We need 500 a year of the housing that joins motor and gear in a robot joint. Datum is its clamp face against the gear ring, z toward the gear.

Gear side: the ring has a skirt of 56 bore from z 0 to 2, and six M3 screws on a 63 circle reach 5.5 into the housing. Gear parts turn from z 2 onward, with a 25 hollow in their middle up to z 4.5. Shaft side: a 15 × 21 × 4 ball bearing at z −2 to 2, then a 15 × 19 × 2 grease seal. Motor side: a stator of 58 × 14, its front at z −5.5, with windings of 55.4 diameter standing 3 proud at each end. The rotor runs 0.4 inside it.

The rear cover has a 58 pilot, 1 long, meets the housing at z −28 and takes three M2 screws on a 64.4 circle, each 15° clockwise of an M3 as seen from the gear. The whole slides into a 70 bore. The motor's torque is about 1.2 N m. The same six M3 screws also clamp the gear ring to the output bearing's outer ring, against 110 N m at the peak; one dowel ahead of the housing backs them.

The motor's 1.2 N m hardly loads the M3 screws, but the gear's 110 N m does. At 31.5 radius and a friction of 0.15 it takes 3.9 kN from each of the six, about all that an M3 of class 12.9 gives, so they must be of that class and fully tightened. Their 5.5 of thread in 6061 has at least 30 mm² in shear, which at 207 MPa holds 6 kN.

What counts as much is that gear, bearing and stator share one axis, because the rotor has only 0.4 mm of air. So the housing is turned from 6061 bar, with spigot, bearing seat and stator bore cut in one chucking.

The spigot is 55.98 across and 1.5 high, short of the skirt's depth, so the clamp face always seats. The bearing sits in 21.02. The seal sits in a 24 mm nose that reaches into the gear's hollow and stops 0.5 short of its end.

The stator goes into 58.04 against a 1 mm step at z −5.5, and the same bore takes the cover's pilot. A 56 recess ahead of the step clears the windings. Only the first 8 mm outside is turned to 69.96 to guide in the 70 bore; the rest is 69. That leaves a wall of about 7 for the M3 threads and 5.5 for the M2.

The part in CadQuery (millimetres):

```python
"""Motor housing 70, drawn in the joint's frame: the clamp face, the brief's datum, lies at z = -33.5."""

import cadquery as cq

PITCH = {2: 0.4, 2.5: 0.45, 3: 0.5, 4: 0.7, 5: 0.8, 6: 1, 8: 1.25, 12: 1.75}  # ISO 261, coarse
SLIP = 0.04
LEAD_IN = 0.4

# One size of joint cartridge. Its z runs toward the output, from the output bearing's front face.
d = 70
bearing_w = 12
cup = 12
spline_w = 7.5
pilot = 56  # of the spigots that centre output bearing, circular spline and motor on each other
screws = 6  # on each circle
tie = (3, 30, 63)  # thread, length, circle
stator_d = 58
stack = 14
end_turn = 3
brake_room = 4.5

GAP = 0.5  # between what turns and what stands
SPIGOT_L = 2
SPIGOT_PLAY = 0.02
TIE_GRIP = 5.5
BALL_D = 21
BALL_W = 4
BALL_SEAT = 21.02
SEAL_D = 19
SEAL_W = 2
NOSE_D = 24
COVER_PILOT = 1
REAR_ANGLE = 75

r = d / 2
spline_z = -bearing_w - cup
motor_z = spline_z - spline_w
clamp_z = motor_z - SPIGOT_L
nose_z = motor_z + SEAL_W
wall_z = motor_z - BALL_W
stack_z = wall_z - GAP - end_turn
winding_z = stack_z - stack - end_turn
cover_z = winding_z - brake_room
rear_r = r - 2.8


def tapped_holes(radius, count, start, z, along, thread_d, depth):
    """Cutters for a circle of blind tapped holes; along is 1 for holes that run up, -1 for down."""
    mouth = cq.Workplane("XY", origin=(0, 0, z)).polarArray(radius, start, 360, count)
    thread = mouth.circle(thread_d / 2).extrude(along * depth)
    core = mouth.circle((thread_d - PITCH[thread_d]) / 2).extrude(along * (depth + 2 * PITCH[thread_d]))
    return thread.union(core)


spigot = (pilot - SPIGOT_PLAY) / 2
rim = r - SLIP / 2
body = r - GAP
stator = (stator_d + SLIP) / 2
end = cover_z - COVER_PILOT

# A turned piece's outline, as (radius, z)
half_section = [
    (spigot, motor_z - GAP),
    (spigot, clamp_z),
    (rim, clamp_z),
    (rim, clamp_z - 8),
    (body, clamp_z - 9),
    (body, end),
    (stator + LEAD_IN, end),
    (stator, end + LEAD_IN),
    (stator, stack_z),
    (stator_d / 2 - 1, stack_z),
    (stator_d / 2 - 1, wall_z),
    (BALL_D / 2 + LEAD_IN, wall_z),
    (BALL_SEAT / 2, wall_z + LEAD_IN),
    (BALL_SEAT / 2, motor_z),
    (SEAL_D / 2, motor_z),
    (SEAL_D / 2, nose_z),
    (NOSE_D / 2, nose_z),
    (NOSE_D / 2, motor_z - GAP),
]

housing = (
    cq.Workplane("XZ")
    .polyline(half_section)
    .close()
    .revolve(360, (0, 0, 0), (0, 1, 0))
    .cut(tapped_holes(tie[2] / 2, screws, 90, clamp_z, -1, tie[0], TIE_GRIP + 0.8))
    .cut(tapped_holes(rear_r, 3, REAR_ANGLE, end, 1, 2, 6.6))
)

result = housing
```
